- Seals the joint between an air cylinder's cap and barrel, and is the stop on which the piston lands.
- Datum: the end of the cap's spigot, positive toward the cap.
- Spigot 37 mm across, with a groove 36.2 mm in diameter from 1.4 to 3 mm. A wider pilot starts at 3 mm. The barrel's bore is 40 mm.
- The piston's 39.4 mm face must stop at -2 mm. Its 20 mm spear passes through the middle.
- A floating seal, 28 mm outside and 21.4 mm inside at its near end, rests at 1.3 mm in the spigot's 29 mm bore, which a chamfer opens to 30 mm at the spigot's end. Ten air flutes in the bore's wall, each 3.2 mm wide at that end, reach out to 31.6 mm across. It may lift only 0.5 mm, and air must then pass over it.
- Air must also get under the resting piston.
- Static push 1,257 N, plus landing; 15 bar; 5 to 50 °C.
- Stays on the spigot during assembly.
- 60,000 a year.

Sealing, cushioning and clipping on call for a tough elastic material, and the small studs call for a mould. Injection-moulded TPU does all of it in one piece.

The skirt is 36.4 mm inside, so it stretches onto the spigot, and a barb snaps into the groove. A 0.9 mm band at its end is 40.3 mm across when free and is squeezed by about 15 percent between the groove and the bore. The skirt stops at 2.2 mm, which leaves 0.8 mm before the pilot for the material to swell into.

The flange is 1.6 mm thick with a 0.4 mm raised ring, making the 2 mm stop. Six gaps in the ring let air under the piston. The ring's 165 mm² carries the static push at 1,257 / 165 = 7.6 N/mm². On the spigot's side the flutes take up to 16 mm² from under it, which makes 1,257 / 149 = 8.4 N/mm² there.

Twelve studs, 0.8 mm high, leave the floating seal its 0.5 mm of lift, and air flows between them. The 23 mm hole clears the spear by 1.5 mm.

The part in FreeCAD (millimetres):

```python
"""Buffer gasket. Seals the barrel's end and stops the piston. Its studs shut the cushion seal in; gaps in the bumper let air under the resting piston."""

import FreeCAD as App
import Part
from FreeCAD import Vector

SPIGOT_D = 37
CUSHION_SEAL_D = 28
STUDS, STUD_L, STUD_W, STUD_H = 12, 2, 2.5, 0.8  # on the gasket: they stop the lifted seal, and air passes between them
BUFFER_T, BUFFER_HOLE, BUFFER_D, SKIRT_D, SKIRT_BAND, SKIRT_STRETCH = 2, 23, 38.8, 40.3, 0.9, 0.6
VENTS, VENT_W, BUMPER_D, BUMPER_W, BUMPER_H = 6, 3, 32, 2, 0.4
SKIRT_H, BARB_D, BARB_Z, BARB_LEAD = 2.2, 35.8, 1.5, 0.3  # the skirt ends short of the pilot, which leaves it room to swell


def turned(*points):
    """A solid of revolution about z, from (diameter, z) points."""
    profile = [Vector(d / 2, 0, z) for d, z in points]
    face = Part.Face(Part.makePolygon(profile + profile[:1]))
    return face.revolve(Vector(0, 0, 0), Vector(0, 0, 1), 360)


def ring(shape, count):
    """Copies of a shape, evenly spaced about z."""
    return [shape.rotated(Vector(0, 0, 0), Vector(0, 0, 1), i * 360 / count) for i in range(count)]


inner, face = SPIGOT_D - SKIRT_STRETCH, BUMPER_H - BUFFER_T
bumper = [(BUMPER_D - BUMPER_W, face), (BUMPER_D - BUMPER_W, -BUFFER_T), (BUMPER_D + BUMPER_W, -BUFFER_T), (BUMPER_D + BUMPER_W, face)]
barb = [(inner, SKIRT_H), (BARB_D, SKIRT_H - BARB_LEAD), (BARB_D, BARB_Z), (inner, BARB_Z)]
gasket = turned((BUFFER_HOLE, face), *bumper, (BUFFER_D, face), (SKIRT_D, SKIRT_H - SKIRT_BAND), (SKIRT_D, SKIRT_H), *barb, (inner, 0), (BUFFER_HOLE, 0))

vent = Part.makeBox(2 * BUMPER_W, VENT_W, BUMPER_H, Vector(BUMPER_D / 2 - BUMPER_W, -VENT_W / 2, -BUFFER_T))
gasket = gasket.cut(ring(vent, VENTS))

stud = Part.makeBox(STUD_L, STUD_W, STUD_H, Vector(CUSHION_SEAL_D / 2 - STUD_L, -STUD_W / 2, 0))
gasket = gasket.multiFuse(ring(stud, STUDS))

result = gasket.removeSplitter()
Part.show(result)
```
